Hold two recoilless barrels side by side on a robot's panning table, so that a gloved hand can change them without tools. The barrels are 30 mm in diameter, 84 mm apart, 4 kg together, and a shot kicks one of them with up to 1,000 N along its axis.

The table is flat, 124 mm wide, with 5.5 mm holes 11 and 51 mm ahead of the holder's rear face, 24 mm either side of the middle. Between the barrels, looking forward, goes a round camera, 25 mm in diameter and 54 mm long. An aiming laser is fixed on the right flank by two M4 screws, 24 mm apart. Barrels, camera and laser must stay parallel. Weather and powder residue get on everything. 50 a year.

Parallel bores decide the process: one 6061 block, with profile, both 30 mm barrel bores and the 25 mm camera bore cut in one set-up. It is 62 mm long, so the camera is housed over its full length.

The bores lie 43 mm above the table. From each a 2 mm slit runs out to the flank, which leaves a springy upper jaw. One M6 T-knob a side closes it by hand. About 2.5 N m gives 2 kN at the screw, and the jaw's leverage roughly doubles that on the barrel. With friction of 0.15 on two sides this holds some 1.2 kN, little more than the kick, so it must be proved by test.

Between the barrels the block drops to 36 mm high, and a set screw there locks the camera. Four M5 threads underneath take the table's screws; two M4 threads in the flank hold the laser. Two 18 mm holes run through below the bores, and the rear face has two spare M4 threads.

CAD program (build123d, mm):

```python
"""Barrel clamp."""

from collections import namedtuple
from build123d import *

PX = (1, 0, 0)
PY = (0, 1, 0)
PZ = (0, 0, 1)
NZ = (0, 0, -1)
BOTH = (-1, 1)
PITCH = {3: 0.5, 4: 0.7, 5: 0.8, 6: 1, 8: 1.25, 10: 1.5, 12: 1}  # ISO metric; M12 is the fine thread
CLEARANCE = {3: 3.4, 4: 4.5, 5: 5.5, 6: 6.6, 8: 9}  # ISO 273, medium
SUNK_HEAD = 2.24  # ISO 10642 head, in diameters
Bore = namedtuple("Bore", "kind d at along depth blind pitch", defaults=[None])


def bores(kind, d, points, along, depth, blind=False):
    """Holes from their mouths inward: "clear", "sunk" or "tap" for a screw of size d, "drill" or "ream" of diameter d."""
    return [Bore(kind, d, tuple(p), along, depth, blind) for p in points]


def pitch_of(hole):
    return hole.pitch or PITCH[hole.d]


def corners(x, y, centre=(0, 0)):
    return [(centre[0] + i * x, centre[1] + j * y) for i in BOTH for j in BOTH]


CAMERA_D = 25
SLIT = 2
CLAMP_L = 62
AIM_CAMERA_Z = 17
CLAMP_HALF, CLAMP_H, BARREL_D, BARREL_AT, CLAMP_SLIT_Z, KNOB_Y, KNOB_X = 69, 64, 30, (42, 43), 49, 62.5, 12
CLAMP_WEB = 36
CLAMP_OUTLINE = [(-62, 0), (62, 0), (CLAMP_HALF, 14, 6), (CLAMP_HALF, CLAMP_H, 2), (21, CLAMP_H, 14), (21, CLAMP_WEB, 8.5), (-21, CLAMP_WEB, 8.5), (-21, CLAMP_H, 14), (-CLAMP_HALF, CLAMP_H, 2), (-CLAMP_HALF, 14, 6)]
CLAMP_SCREWS = corners(20, 24, (CLAMP_L / 2, 0))
LASER_SCREWS = [(28, 21), (52, 21)]
CLAMP_BACK_HOLES = bores("tap", 4, [(0, s * 61, 28) for s in BOTH], PX, 7.5, True)  # accessory threads, closed by screws
CLAMP_HOLES = (CLAMP_BACK_HOLES + bores("ream", BARREL_D, [(0, s * BARREL_AT[0], BARREL_AT[1]) for s in BOTH], PX, CLAMP_L) + bores("drill", 18, [(0, s * 46, 14) for s in BOTH], PX, CLAMP_L)
               + bores("ream", CAMERA_D, [(0, 0, AIM_CAMERA_Z)], PX, CLAMP_L) + bores("tap", 4, [(CLAMP_L / 2, 0, CLAMP_WEB)], NZ, CLAMP_WEB - AIM_CAMERA_Z - CAMERA_D / 2 + 1)
               + bores("tap", 5, [(x, y, 0) for x, y in CLAMP_SCREWS], PZ, 10, True)
               + bores("clear", 6, [(KNOB_X, s * KNOB_Y, CLAMP_H) for s in BOTH], NZ, CLAMP_H - CLAMP_SLIT_Z - SLIT / 2)
               + bores("tap", 6, [(KNOB_X, s * KNOB_Y, CLAMP_SLIT_Z - SLIT / 2) for s in BOTH], NZ, 14, True)
               + bores("tap", 4, [(x, -CLAMP_HALF, z) for x, z in LASER_SCREWS], PY, 8, True))


def outline(points, plane=Plane.XY):
    """A closed outline through corners, rounded where a corner has a radius."""
    flat = [p[:2] for p in points]
    area = sum(a[0] * b[1] - a[1] * b[0] for a, b in zip(flat, flat[1:] + flat[:1]))
    with BuildSketch(plane) as sketch:
        Polygon(*(flat if area > 0 else flat[::-1]), align=None)
        for x, y, radius in (p for p in points if len(p) == 3):
            fillet(sketch.vertices().sort_by_distance((x, y, 0))[0], radius)
    return sketch.sketch


def section(points):
    """Half the section (radius, z) of a round piece."""
    return outline(points, Plane.XZ)


def block(xs, ys, zs, mode=Mode.ADD):
    """A box between two values on each axis; one number is a size about zero."""
    spans = [v if isinstance(v, tuple) else (-v / 2, v / 2) for v in (xs, ys, zs)]
    with Locations(tuple((a + b) / 2 for a, b in spans)):
        Box(*(abs(b - a) for a, b in spans), mode=mode)


def drill_size(hole):
    """The drill that opens a hole, and how deep its full diameter goes."""
    if hole.kind == "tap":
        return round(hole.d - pitch_of(hole) + 0.01, 1), hole.depth + 2 * pitch_of(hole) * hole.blind
    if hole.kind == "ream":
        return (round(round(hole.d, 1) - 0.15, 2) if hole.d <= 13.1 else round(hole.d) - 0.25), hole.depth + hole.blind
    return (hole.d if hole.kind == "drill" else CLEARANCE[hole.d]), hole.depth


def drill(holes):
    """Cuts holes in the piece being built; blind ones end in the drill's point, reamed seats have a lead-in."""
    cutters = []
    for hole in holes:
        core, deep = drill_size(hole)
        r = (hole.d if hole.kind in ("tap", "ream") else core) / 2
        mouth = SUNK_HEAD * hole.d / 2 if hole.kind == "sunk" else r + (0.3 if hole.kind == "ream" else 0)
        points = [(0, 0), (mouth, 0)] + [(r, mouth - r)] * (mouth > r) + [(r, hole.depth)]
        if hole.blind and deep > hole.depth:
            points += [(core / 2, hole.depth), (core / 2, deep)]
        points.append((0, deep + 0.3 * core * hole.blind))
        cutters.append(Plane(hole.at, z_dir=hole.along) * Solid.revolve(section(points).face(), 360, Axis.Z))
    add(cutters, mode=Mode.SUBTRACT)


def slit(xs, ys, zs):
    block(xs, ys, zs, Mode.SUBTRACT)


with BuildPart() as clamp:
    extrude(outline(CLAMP_OUTLINE, Plane.YZ), CLAMP_L)
    for s in BOTH:
        slit((0, CLAMP_L), (s * BARREL_AT[0], s * CLAMP_HALF), (CLAMP_SLIT_Z - SLIT / 2, CLAMP_SLIT_Z + SLIT / 2))
    drill(CLAMP_HOLES)

result = clamp.part
```
